800 a year are needed of a housing for a short upright shaft between two toothed belts in a robot arm. Datum: shaft axis, mounting ledges at z = 0; belts run along x.

- Bearings: two 6001 (28 x 12 x 8 mm), the lower one's underside at z 2 mm, with a 22 mm spacer between their outer rings. A bore circlip, 28 x 1.2 mm, holds them from above.
- Shaft: up to Ø15 mm; it runs on below the ledges.
- Ledges: M4 threads at x ±11, y ±39.5 mm.
- Moving the housing along x must tension the lower belt, by ±2 mm.
- A bell-shaped wheel turns over it: Ø42 mm inside, from z 28 mm up to its ceiling at z 45 mm.
- Peak pulls: 330 N toward −x at z −13.5 mm, 100 N toward +x at z 34 mm.

The two belts pull opposite ways at different heights, so they tilt the housing by 330 × 0.0135 + 100 × 0.034 = 7.9 N m. It has to be stiff and hold both bearings in one line. I mill it in one piece from 6061-T6, with a single Ø28 mm bore made from above. A 2 mm floor with a Ø24 mm hole carries the lower outer ring and lets the shaft through. The circlip's groove is at z 40 mm.

The wheel limits the tower: Ø38 mm leaves 2 mm all round, and a height of 44 mm leaves 1 mm under its ceiling. The wall is 5 mm, and 4.3 mm at the groove.

The foot is a 7 mm plate, 40 x 91 mm, that bridges the ledges. Its four slots are 4.5 mm wide and give the ±2 mm. Once the screws are tight, friction holds the difference of the pulls, 230 N over four M4. The two screws on the lifting side take the tilt, about 7.9 / 0.031 / 2 = 127 N each.

The model, in OpenSCAD:

```openscad
// Bearing holder. Slides on its slots to tension the lower belt.

$fn = 96;

CLEAR = 4.5;  // M4
LEAD_IN = 0.5;
SLOT_Y = 39.5;
SLOT_PITCH = 22;
SLOT_TRAVEL = 4;
BRACKET_Y = 45.5;
HOLDER_T = 7;
HOLDER_H = 44;
HOLDER_HUB = 38;
HOLDER_FLOOR = 2;
HOLDER_THROAT = 24;
BEARING_D = 28;
BEARING_W = 8;
BEARING_GAP = 22;
CLIP_GROOVE_D = 29.4;
CLIP_GROOVE_W = 1.3;
CLIP_GROOVE_Z = HOLDER_FLOOR + 2 * BEARING_W + BEARING_GAP;
eps = 0.01;

// A rectangle with round corners, even about the middle plane.
module pad(x0, x1, half, r) {
    translate([x0, -half])
        offset(r) offset(delta = -r)
            square([x1 - x0, 2 * half]);
}

// Throat, bearing seat, clip groove and chamfered mouth, turned as one form.
module bore() {
    rotate_extrude()
        polygon([
            [0, -eps],
            [HOLDER_THROAT / 2, -eps],
            [HOLDER_THROAT / 2, HOLDER_FLOOR],
            [BEARING_D / 2, HOLDER_FLOOR],
            [BEARING_D / 2, CLIP_GROOVE_Z],
            [CLIP_GROOVE_D / 2, CLIP_GROOVE_Z],
            [CLIP_GROOVE_D / 2, CLIP_GROOVE_Z + CLIP_GROOVE_W],
            [BEARING_D / 2, CLIP_GROOVE_Z + CLIP_GROOVE_W],
            [BEARING_D / 2, HOLDER_H - LEAD_IN],
            [BEARING_D / 2 + LEAD_IN, HOLDER_H],
            [BEARING_D / 2 + LEAD_IN, HOLDER_H + eps],
            [0, HOLDER_H + eps]
        ]);
}

module tension_slots() {
    for (x = [-SLOT_PITCH / 2, SLOT_PITCH / 2], y = [-SLOT_Y, SLOT_Y])
        translate([x, y])
            hull()
                for (end = [-1, 1])
                    translate([end * SLOT_TRAVEL / 2, 0])
                        circle(d = CLEAR);
}

module holder_plan() {
    pad(-HOLDER_HUB / 2 - 1, HOLDER_HUB / 2 + 1, BRACKET_Y, 4);
}

module holder() {
    difference() {
        union() {
            linear_extrude(HOLDER_T) holder_plan();
            cylinder(d = HOLDER_HUB, h = HOLDER_H);
        }
        bore();
        translate([0, 0, -eps])
            linear_extrude(HOLDER_T + 2 * eps) tension_slots();
    }
}

holder();
```
